- Undriven side plate of a robot's upper arm, between shoulder and elbow. Datum: shoulder axis; the arm points up, forward is +x.
- Elbow axis at (30, 210).
- At each axis a flanged ball bearing is pressed in: 8 mm outside, flange 9.5 x 0.9 on the plate's outer side.
- A driven plate runs parallel to it, 74 mm away. M4 cross spacers join the two at (0, 86) and (0, 162), and a wire guide is screwed on at (10, 193).
- Six thin leads run up the inner face and need tying.
- The arm swings 92° forward over a turntable whose face is 18 mm below the shoulder. In this plate's plane the turntable's edge is 65 mm ahead of the shoulder.
- The whole arm's moment at the shoulder: 2.2 N m.
- Make one a year.

Clearance over the turntable sets the width. With the arm 92° forward, the turntable's edge lies 15.7 mm from the plate's centreline. A width of 30 mm leaves 0.7 mm there.

I keep those 30 mm all the way. The plate runs straight up to 180 mm, then curves forward on a 30 mm centreline radius into the elbow, with round ends about both axes.

Strength isn't the issue. If this plate carried all 2.2 N m across the hole for a cable tie, 10.5 mm off its centreline, the 2 x 30 mm section would see about 9.5 MPa. So 2 mm 5052 sheet is enough, laser-cut, tumbled and anodised black.

A laser edge is too rough and uncertain for a press fit, so the two bearing seats are reamed to 7.99 mm. The bearings' flanges stop them on the outside. Spacers and guide get 4.5 mm holes, and five 3 mm holes near the edges take the cable ties. The usual small tie has a strap of 2.5 x 1 mm, which measures 2.7 mm across its corners, so a 2.5 mm hole would be 0.2 mm too small.

CAD program (OpenSCAD, mm):

```openscad
// Left upper arm plate.

$fn = 192;

SHEET = 2;  // all aluminium panels and arm plates
CLEAR_4 = 4.5;  // clearance hole
ELBOW_X = 30;
ELBOW_Z = 210;
LINK_W = 30;
UPPER_SPACERS = [[0, 86], [0, 162]];
GUIDE_AT = [10, 193];
TIE_HOLES = concat([for (k = [0:3]) [10.5, 48 + 42 * k]], [[-9, 180]]);
IDLER_D = 8;
IDLER_SEAT = IDLER_D - 0.01;

half = LINK_W / 2;
knee_z = ELBOW_Z - ELBOW_X;
eps = 0.1;

// Round holes through the plate.
module holes(points, diameter) {
    for (p = points)
        translate([p[0], p[1], -eps])
            cylinder(d = diameter, h = SHEET + 2 * eps);
}

// Quarter ring that leads from the straight link to the elbow.
module bend() {
    translate([ELBOW_X, knee_z])
        intersection() {
            difference() {
                circle(r = ELBOW_X + half);
                circle(r = ELBOW_X - half);
            }
            translate([-(ELBOW_X + half), 0])
                square(ELBOW_X + half);
        }
}

module outline() {
    circle(r = half);
    translate([-half, 0])
        square([LINK_W, knee_z]);
    bend();
    translate([ELBOW_X, ELBOW_Z])
        circle(r = half);
}

difference() {
    linear_extrude(height = SHEET)
        outline();
    holes([[0, 0], [ELBOW_X, ELBOW_Z]], IDLER_SEAT);  // the F693 bearing's N7 seat
    holes(concat(UPPER_SPACERS, [GUIDE_AT]), CLEAR_4);
    holes(TIE_HOLES, 3);  // a tie's 2.5 x 1 strap is 2.7 across its corners
}
```
